- Holds one of the two upright rods that carry an arm trainer's upper-arm cuff, and lets the rod be shifted for height.
- Rod: aluminium, 12 mm, its axis 9.5 mm in front of a flat cross arm 40 mm high.
- The cross arm has two M4 threads on its centre line, 15 mm either side of the rod. Its wall there is 4.5 mm thick. M4 x 25 button-head screws are on hand.
- The second rod stands 60 mm away with a clamp of its own. Beyond one of the two rods the cross arm ends 18 mm from the rod's axis.
- Load: 65 N across the rod, along the cross arm, 53 mm below its centre line; also the cuff's weight.
- Close to the patient's arm, so no sharp edges.
- Ten a year.

Ten a year don't pay for a mould, and the part should be smooth beside an arm, so I have it printed in PA12 powder. The rod's bore stands upright in the build and is drilled to 12.1 mm afterwards, because a printed hole would not be round enough to grip. The model goes to the printer as it is, so its bore is 11.5 mm, which leaves the drill 0.3 mm a side; printed at 12.1 mm, it would give the drill nothing to cut.

A 2 mm slit runs from the bore out through one side. Of the two screws that hold the clamp to the cross arm, the one on that side also draws the slit shut, so no separate pinch screw is needed, and the jaws grip before they meet. Slackening that screw frees the rod.

The body is 46 mm wide, which leaves 14 mm to its neighbour, and 30 mm high. The load's moment is 65 x 53 = 3.4 N m. Over a couple of about 20 mm in the bore that is 170 N, little for nylon. Behind the rod 3.4 mm of wall remains. The front is slightly domed, with rounded edges, and the screw heads sit in shallow recesses. Rounding the outside alone would leave the slit's edges, the rims of the recesses and the two upright corners at the back square, and at the cross arm's end one of those corners stands out 5 mm past it. So the slit is part of the outline, and the 1.5 mm rounding on top and underneath runs along it too. That rounding can't turn a corner tighter than itself, so the slit's edges on the side have a radius of 1.75 mm and the corners at the back one of 2 mm. Toward the clamp's ends the recesses are only 0.15 mm deep, too little for a chamfer of its own, so their walls flare at 45 degrees almost from the floor, which leaves the rims blunt.

The model, in CadQuery:

```python
"""Rod clamp."""

import cadquery as cq

CLEARANCE = {3: 3.4, 4: 4.5, 5: 5.5, 8: 9}

CELL = 45
HALF_COLUMN = CELL
BAR_T = 20
GAP = 25
FLANGE_Z = (35.5, 42.5)
SENSOR_T = 13
ROD_BORE = 11.5  # as printed; the drill takes it to 12.1
HUB_T = 22
HUB_RECESS = 2
ROD_PLANE = FLANGE_Z[1] + SENSOR_T - HUB_RECESS + HUB_T / 2
SLIT = 2  # the jaws grip the rod before they meet
ROD_CLAMP, ROD_CLAMP_SCREWS, ROD_CLAMP_SEAT = (46, 20, 30), 30, 9

DRIVE_Y = -CELL / 2 + GAP / 2  # like ROD_PLANE, a step toward ARM_FACE from sizes elsewhere on the trainer
ARM_FACE = HALF_COLUMN + BAR_T + DRIVE_Y - ROD_PLANE  # the cross arm's front face, from the rods' plane

w, t, h = ROD_CLAMP[0] / 2, ROD_CLAMP[1], ROD_CLAMP[2] / 2
back = ARM_FACE

clamp = (
    cq.Workplane("XY")
    .moveTo(-w, back)
    .lineTo(w, back)
    .lineTo(w, -SLIT / 2)
    .lineTo(0, -SLIT / 2)
    .threePointArc((-SLIT / 2, 0), (0, SLIT / 2))  # its round end vanishes in the bore
    .lineTo(w, SLIT / 2)
    .lineTo(w, back + t - 1.5)
    .threePointArc((0, back + t + 0.5), (-w, back + t - 1.5))
    .close()
    .extrude(h, both=True)
)
clamp = clamp.edges("|Z").edges("<Y").fillet(2)
clamp = clamp.edges("|Z").edges(">Y").fillet(7)
clamp = clamp.edges(cq.selectors.BoxSelector((w - 1, -SLIT, -1), (w + 1, SLIT, 1))).fillet(1.75)
clamp = clamp.faces("|Z").edges().fillet(1.5)  # along the slit too

# drilled to size after sintering
clamp = clamp.cut(cq.Workplane("XY").circle(ROD_BORE / 2).extrude(h, both=True))

# clearance holes with flat screw seats
top = back + t + 1
r, seat_r, head_r = CLEARANCE[4] / 2, 8.6 / 2, 13.4 / 2
screw = (
    cq.Workplane("XY")
    .polyline([
        (0, back),
        (r, back),
        (r, ROD_CLAMP_SEAT),
        (seat_r, ROD_CLAMP_SEAT),
        (seat_r, top - (head_r - seat_r)),
        (head_r, top),  # flared, for blunt rims
        (0, top),
    ])
    .close()
    .revolve(360, (0, 0), (0, 1))
)
for s in (-1, 1):
    clamp = clamp.cut(screw.translate((s * ROD_CLAMP_SCREWS / 2, 0, 0)))

result = clamp
```
